- Needed: 200,000 a year, to close the underside of a steering servo that stands flat in a truck's pocket.
- Heights (mm) from that flat underside; x from the middle, lead at the +x end.
- The case above starts at 6.5, where it is 29.7 × 13.3, with a recess 0.5 high inside its rim.
- Motor, Ø12 with flats 10 apart facing the long walls, at x -6.4: its back lies at 2.1, and a Ø4 cap and two tags at y ±3.5 reach down to 1.1. It must not slip down if its glue lets go.
- A circuit board, 0.8 thick and 10.8 across at its widest, rests with its underside at 7.0, from x 0 to 13.6; parts hang below it.
- Four screws with Ø2.6 × 1 heads, 26 × 9.8 apart, clamp the case from below.
- Three Ø1.05 cores leave side by side at mid-width, just under the joint, and get tugged.

This is a shallow tray, and ABS moulds it in one shot. It is gated in the middle of the underside, inside a dimple 0.3 mm deep, so the scar never lifts the servo off its pocket floor.

Corner recesses 1 mm deep take the screw heads flush. A 0.5 mm lip enters the case and locates the tray, and the outside is 0.05 mm smaller per side than the case at the joint.

Two short ribs rise to 2.0 mm, 0.1 mm below the motor's back. They stand either side of its cap, along the middle, so they miss the tags. The steps round the two screw posts at that end reach 0.7 mm under the motor's rim, so they stop at 2.0 mm too, level with the ribs. With the walls' 1.1 mm above the screw recesses they would top out at 2.1 mm and touch its back with no gap, and a motor slightly too long would hold the joint open. They keep 1.0 mm there, as thick as the floor. Four taller ribs on the long walls carry the board at 7.0 mm and leave the space between them for its parts.

The lead leaves through a notch 4.1 mm wide and 0.9 mm high. That squeezes the 1.05 mm cores by a seventh, so a tug stops at the wall and not at the solder.

The model, in CadQuery:

```python
"""Bottom cover."""

import math
import cadquery as cq

LENGTH, WIDTH, CORNER = 30, 13.6, 0.6  # at the upper seam, where it is widest
DRAFT = 0.6
LOW_SEAM, HIGH_SEAM = 6.5, 19.6
DIMPLE_D, DIMPLE_DEPTH, PIP_D, PIP_H = 2.5, 0.3, 1, 0.2
BOTTOM_STEP, BOTTOM_DRAFT, BOTTOM_EDGE = 0.05, 1, 0.3
SCREW_X, SCREW_Y, RECESS_MARGIN, RECESS_DEPTH = 13, 4.9, 1.8, 1
OUTPUT_X = 7.5
STAGE_CENTRES = [6.3, 6.75, 6.75, 7.6]  # the servo's gears; only their centres count here, to place the motor
MIDDLE_X = OUTPUT_X - STAGE_CENTRES[3]
MOTOR_X = MIDDLE_X - STAGE_CENTRES[0]
DECK_Z, DECK_T = 18.1, 1  # top and thickness of the case's deck, under which the motor hangs; this cover's floor is as thick
WALL, RIB, INNER_R, GAP = 1.1, 1.2, 0.3, 0.1
LIP_H, LIP_INSET, LIP_PLAY = 0.5, 0.55, 0.05
POST_MARGIN = 1.85
CLEAR_D = 1.6
LEDGE_PLACES = (3, OUTPUT_X)
LEDGE_Y = 4.9
MOTOR_D = 12
MOTOR_L = 15
TAG_Y = 3.5
UNDER_DECK = DECK_Z - DECK_T
BOARD_Z = LOW_SEAM + LIP_H
NOTCH_W = 4.1
NOTCH_H = 0.9
SCREWS = [(sx * SCREW_X, sy * SCREW_Y) for sx in (-1, 1) for sy in (-1, 1)]


def lean(height, angle=DRAFT):
    """How far a drafted wall leans over that height."""
    return height * math.tan(math.radians(angle))


def level(z):
    return cq.Workplane("XY", origin=(0, 0, z))


LOW_INSET = lean(HIGH_SEAM - LOW_SEAM)  # how much narrower each side is at the lower seam


def outline(inset=0.0):
    """The case's plan, set in from its widest."""
    return (
        cq.Sketch()
        .rect(LENGTH - 2 * inset, WIDTH - 2 * inset)
        .vertices()
        .fillet(max(CORNER - inset, 0.3))
        .reset()
    )


def corner_blocks(margin, height):
    """Four blocks that reach in from the corners to that margin beyond the case screws."""
    size = 8
    return (
        cq.Workplane("XY")
        .rarray(2 * (SCREW_X - margin) + size, 2 * (SCREW_Y - margin) + size, 2, 2)
        .rect(size, size)
        .extrude(height)
        .edges("|Z")
        .fillet(margin)
    )


def room_plan(inset, margin):
    """A cross that keeps clear of the four screw posts, with rounded corners."""
    x0, y0 = LENGTH / 2 - inset, WIDTH / 2 - inset
    x1, y1 = SCREW_X - margin, SCREW_Y - margin
    points = [
        (x0, -y1), (x0, y1), (x1, y1), (x1, y0), (-x1, y0), (-x1, y1),
        (-x0, y1), (-x0, -y1), (-x1, -y1), (-x1, -y0), (x1, -y0), (x1, -y1),
    ]
    at_walls = "<X or >X or <Y or >Y"
    return (
        cq.Sketch()
        .polygon(points + points[:1])
        .vertices(f"not ({at_walls})")
        .fillet(margin)
        .reset()
        .vertices(at_walls)
        .fillet(INNER_R * 1.5)
        .reset()
    )


def room(mouth, end, inset, margin=POST_MARGIN, draft=DRAFT):
    """The room between the walls and the four screw posts, from the height of its mouth down to that of its end."""
    closer = lean(mouth - end, draft)
    return (
        cq.Workplane("XY")
        .placeSketch(
            room_plan(inset + closer, margin + closer).moved(cq.Location(cq.Vector(0, 0, end))),
            room_plan(inset, margin).moved(cq.Location(cq.Vector(0, 0, mouth))),
        )
        .loft(ruled=True)
        .edges("<Z")
        .fillet(INNER_R)
    )


def side_ribs(places, y, z, height):
    """A rib on each long wall at each x, reaching in as far as y."""
    reach = WIDTH / 2 - WALL / 2 - LOW_INSET - y
    return (
        level(z)
        .pushPoints([(x, side * (y + reach / 2)) for x in places for side in (-1, 1)])
        .rect(RIB, reach)
        .extrude(height, taper=DRAFT)
    )


def centre_rib(x0, x1, z, height):
    return level(z).center((x0 + x1) / 2, 0).rect(abs(x1 - x0), RIB).extrude(height, taper=DRAFT)


def drafted(diameter, height, angle=DRAFT):
    """A round boss or core pin that rises from z = 0 and has that diameter at its tip."""
    return cq.Workplane("XY").circle(diameter / 2 + lean(height, angle)).extrude(height, taper=angle)


def dimple():
    """A gate's dimple with its pip, sunk from z = 0."""
    return (
        cq.Workplane("XZ")
        .polyline([
            (0, 0),
            (DIMPLE_D / 2, 0),
            (DIMPLE_D / 2 - DIMPLE_DEPTH, DIMPLE_DEPTH),
            (PIP_D / 2 + lean(PIP_H, 20), DIMPLE_DEPTH),
            (PIP_D / 2, DIMPLE_DEPTH - PIP_H),
            (0, DIMPLE_DEPTH - PIP_H),
        ])
        .close()
        .revolve(360, (0, 0), (0, 1))
    )


def bottom_skin():
    return level(LOW_SEAM).placeSketch(outline(LOW_INSET + BOTTOM_STEP)).extrude(-LOW_SEAM, taper=BOTTOM_DRAFT)


cover = (
    bottom_skin()
    .cut(corner_blocks(RECESS_MARGIN, RECESS_DEPTH))
    .edges("<Z")
    .fillet(BOTTOM_EDGE)
    .cut(dimple())
)

# Lip, room, and the ribs that carry the board and back up the motor
cover = cover.union(level(LOW_SEAM).placeSketch(outline(LOW_INSET + LIP_INSET + LIP_PLAY)).extrude(LIP_H))
cover = cover.cut(
    room(BOARD_Z, DECK_T, LOW_INSET + BOTTOM_STEP + WALL, draft=BOTTOM_DRAFT)
    .cut(corner_blocks(RECESS_MARGIN + WALL, UNDER_DECK - MOTOR_L - GAP))  # steps over the recesses, clear of the motor's back
)
cover = cover.union(side_ribs(LEDGE_PLACES, LEDGE_Y, DECK_T, BOARD_Z - DECK_T))
for side in (-1, 1):
    cover = cover.union(
        centre_rib(MOTOR_X + side * TAG_Y, MOTOR_X + side * MOTOR_D / 2, DECK_T, UNDER_DECK - MOTOR_L - GAP - DECK_T)
    )
for x, y in SCREWS:
    cover = cover.cut(drafted(CLEAR_D, BOARD_Z - RECESS_DEPTH).translate((x, y, RECESS_DEPTH)))
cover = cover.cut(  # the lead's notch
    level(LOW_SEAM - NOTCH_H)
    .center(LENGTH / 2, 0)
    .box(4 * WALL, NOTCH_W, NOTCH_H + LIP_H, centered=(True, True, False))
)

result = cover
```
